An axial fan on a sprayer blows forward against a flat plate; the air has to leave sideways, all round. We need the body that turns it, 150 a year.

Distances are from the plate's face toward the fan, on the fan's axis:
- six M6 screws on a 500 mm circle hold it to the plate
- a 35 mm shaft runs through it
- a bearing housing on the plate, within 78 mm radius and 41 mm deep, must be covered
- the fan's drum, 220 mm across, starts at 170 mm
- at 125 mm it passes through a fixed ring of 246 mm bore, with a gap too small for a finger
- air: about 5 m³/s, wet with pesticide

It turns nothing and carries only the air's push. Keep the surface smooth.

The part is round, thin and lightly loaded, so I spin it from 2 mm pure aluminium, 1050-H14, over one mandrel. That is a cheap tool for 150 a year, and the metal flows easily into the curve.

It is 160 mm deep, which leaves 10 mm to the drum. From a nose of about 210 mm it widens slowly at first, then sweeps out through a 150 mm radius to a flange of 530 mm, so the air turns gradually. At the ring it is 236 mm across: a gap of 5 mm all round. The nose is closed but for a 50 mm hole, which clears the shaft by 7.5 mm.

The flange stays flat from 239 mm radius outward, so the six screws at 250 mm seat squarely in their 6.6 mm holes. These are drilled after trimming. Powder coating keeps the spray off the metal.

The part in FreeCAD (millimetres):

```python
"""Air cone. z runs from the nose's inner face toward the plate, whose face lies at z = 158."""

import math
import FreeCAD as App
import Part
from FreeCAD import Vector

DOWN = Vector(0, 0, -1)
CLEAR = {3: 3.4, 4: 4.5, 5: 5.5, 6: 6.6, 8: 9, 10: 11, 12: 13.5, 20: 22}  # clearance holes, ISO 273
CONE_T, CONE_R, CONE_PCD, CONE_SCREWS, CONE_DEPTH, CONE_NOSE = 2, 265, 500, 6, 160, 105


def polar(r, degrees):
    return r * math.cos(math.radians(degrees)), r * math.sin(math.radians(degrees))


def circle_of(pcd, count, start=0):
    return [polar(pcd / 2, start + 360 * k / count) for k in range(count)]


def outline(points):
    """A face in the XZ plane through (x, z) or (x, z, corner radius)."""
    places = [Vector(p[0], 0, p[1]) for p in points]
    corners = []
    for k, p in enumerate(points):
        corner = places[k]
        if len(p) == 2:
            corners.append([corner])
            continue
        r = p[2]
        back = (places[k - 1] - corner).normalize()
        ahead = (places[(k + 1) % len(places)] - corner).normalize()
        half = back.getAngle(ahead) / 2
        reach = r / math.tan(half)
        middle = (back + ahead).normalize() * (r / math.sin(half) - r)
        corners.append([corner + back * reach, corner + middle, corner + ahead * reach])
    edges = []
    for corner, following in zip(corners, corners[1:] + corners[:1]):
        if len(corner) == 3:
            edges.append(Part.Arc(*corner).toShape())
        edges.append(Part.LineSegment(corner[-1], following[0]).toShape())
    return Part.Face(Part.Wire(edges))


def bores(starts, way, d, length):
    return [Part.makeCylinder(d / 2, length, p, way) for p in starts]


CONE_POINTS = circle_of(CONE_PCD, CONE_SCREWS)
CONE_BEND, CONE_FLANGE = 8, 32
CONE_LINE = [(25, 0), (CONE_NOSE, 0, CONE_BEND), (CONE_NOSE + 32, 95, 150), (CONE_R - CONE_FLANGE, CONE_DEPTH - CONE_T, 20), (CONE_R, CONE_DEPTH - CONE_T)]


def cone_face(grow=0):
    """Rows (radius, z, corner radius) of the cone's inside, from its nose, or of the face that lies grow outside it."""
    ways = [Vector(b[0] - a[0], b[1] - a[1], 0).normalize() for a, b in zip(CONE_LINE, CONE_LINE[1:])]
    rows = []
    for p, a, b in zip(CONE_LINE, [ways[0], *ways], [*ways, ways[-1]]):
        shift = Vector(a.y + b.y, -a.x - b.x, 0) * (grow / (1 + a.dot(b)))
        rows.append((p[0] + shift.x, p[1] + shift.y, *[r + math.copysign(grow, a.cross(b).z) for r in p[2:]]))
    return rows


cone = outline(cone_face() + cone_face(CONE_T)[::-1]).revolve(Vector(0, 0, 0), Vector(0, 0, 1), 360)
cone = cone.cut(bores([Vector(*p, CONE_DEPTH) for p in CONE_POINTS], DOWN, CLEAR[6], 3 * CONE_T))

result = cone
Part.show(result)
```
